The upright member of a printer's moving column; it carries the vertical guide and drive. 50 a year, indoors.

- Datum: on the guide's seating face, in line with the lift screw, at the top of the foot plate. x is to the rear, z up.
- Foot plate: M5 clearance holes at x = -26 and 13, slip holes for 2.5 mm dowels at x = -43 and 1, all 5 behind the seating face.
- Guide rail: 185 long, 12 wide, at x = -36 from z = 0; M3 screws at z = 17.5, 67.5, 117.5 and 167.5.
- Motor block on the same face: M4 threads at x = ±16, z = 135 and 159; 2.5 mm dowels at x = ±7, z = 135.
- Home sensor: M3 at x = 17, z = 113.
- Column cover: its wall lies 10 behind the seating face; M3 at x = -24 and 9, z = 147 and 179. Inside it there is room to x = 22.5 and z = 212.
- Loads: lift thrust up to 280 N, 22 in front of the face; 4 N sideways at z = 142 from acceleration.

Rail, motor block and foot must stand true to one another, so one flat plate carries them all. It is milled from 6061-T6 in three set-ups and anodised black.

- The cover's wall fixes the thickness at 10 mm. At 69 mm width that gives 5,750 mm⁴, and 4 N at 142 mm bends it 4 × 142³ / (3 × 69,000 × 5,750) = 0.010 mm.
- The thrust acts 27 mm from the plate's middle: 280 × 27 = 7.6 N m. Across the motor block's holes about 48 mm of width is left, so the stress is about 9.5 MPa.
- It is 186 high, which backs the whole rail.
- The motor block's screws come from behind, with their heads sunk 5 mm, so the cover can lie flat on the back.
- Two M5 threads, 11 deep, pull the lower edge on the foot. Two tight dowel holes beside them set its place.
- Rail, sensor and cover screws share plain M3 threads right through.

The part in FreeCAD (millimetres):

```python
"""Spine. Built in the column's frame: the brief's datum is at (0, 25, 12), and +Y points behind the seating face."""

import FreeCAD as App
import Part
from FreeCAD import Vector

Y, Z = Vector(0, 1, 0), Vector(0, 0, 1)
BOTH = (-1, 1)
PITCH = {2.5: 0.45, 3: 0.5, 4: 0.7, 5: 0.8, 6: 1.0}  # metric coarse
CLEAR = {2.5: 2.9, 3: 3.4, 4: 4.5, 5: 5.5, 6: 6.6}
HEAD_BORE = {3: 6.0, 4: 8.0, 5: 9.5}
DOWEL_TIGHT, DOWEL_SLIP = 2.48, 2.53  # reamed for 2.5 m6 dowels
RAIL_PITCH = 25
RAIL_FIRST = 17.5
FOOT_T = 12
SPINE_X, SPINE_Y, SPINE_TOP = (-47, 22), (25, 35), 198
SPINE_SCREWS, SPINE_DOWELS = (-26, 13), (-43, 1)
Z_RAIL_X = -36
Z_RAIL_L = 185
Z_BLOCK_SCREWS = [(s * 16, z) for s in BOTH for z in (147, 171)]
Z_BLOCK_DOWELS = [(s * 7, 147) for s in BOTH]
Z_SENSOR_AT = (17, 125)
COLUMN_SCREWS = [(x, z) for x in (-24, 9) for z in (159, 191)]


def drill(shape, points, way, d, depth):
    return shape.cut([Part.makeCylinder(d / 2, depth, Vector(*p), way) for p in points])


def blind(shape, points, way, d, depth):
    """A hole that ends in the point of a 118 degree drill."""
    shape = drill(shape, points, way, d, depth)
    return shape.cut([Part.makeCone(d / 2, 0, 0.3 * d, Vector(*p) + way * depth, way) for p in points])


def tap(shape, points, way, size, depth):
    """A blind thread, with its core hole three pitches deeper."""
    shape = blind(shape, points, way, size - PITCH[size], depth + 3 * PITCH[size])
    return drill(shape, points, way, size, depth)


def counterbore(shape, points, way, size, depth, length):
    shape = drill(shape, points, way, CLEAR[size], length)
    return drill(shape, points, way, HEAD_BORE[size], depth)


def rail_holes(length):
    return [RAIL_FIRST + k * RAIL_PITCH for k in range(int((length - RAIL_FIRST) // RAIL_PITCH) + 1)]


def rail_screws(length):
    return rail_holes(length)[::2]


y0, y1 = SPINE_Y
part = Part.makeBox(SPINE_X[1] - SPINE_X[0], y1 - y0, SPINE_TOP - FOOT_T, Vector(SPINE_X[0], y0, FOOT_T))
top_corners = [e for e in part.Edges
               if abs(e.CenterOfMass.z - SPINE_TOP) < 1e-4 and abs(e.Length - (y1 - y0)) < 1e-4]
part = part.makeFillet(3, top_corners)
part = drill(part, [(Z_RAIL_X, y0, FOOT_T + z) for z in rail_screws(Z_RAIL_L)] + [(x, y0, z) for x, z in (*COLUMN_SCREWS, Z_SENSOR_AT)], Y, 3, y1 - y0)
part = counterbore(part, [(x, y1, z) for x, z in Z_BLOCK_SCREWS], Vector(0, -1, 0), 4, 5, y1 - y0)
part = drill(part, [(x, y0, z) for x, z in Z_BLOCK_DOWELS], Y, DOWEL_SLIP, y1 - y0)
part = tap(part, [(x, (y0 + y1) / 2, FOOT_T) for x in SPINE_SCREWS], Z, 5, 11)
part = blind(part, [(x, (y0 + y1) / 2, FOOT_T) for x in SPINE_DOWELS], Z, DOWEL_TIGHT, 7)

result = part.removeSplitter()
Part.show(result)
```
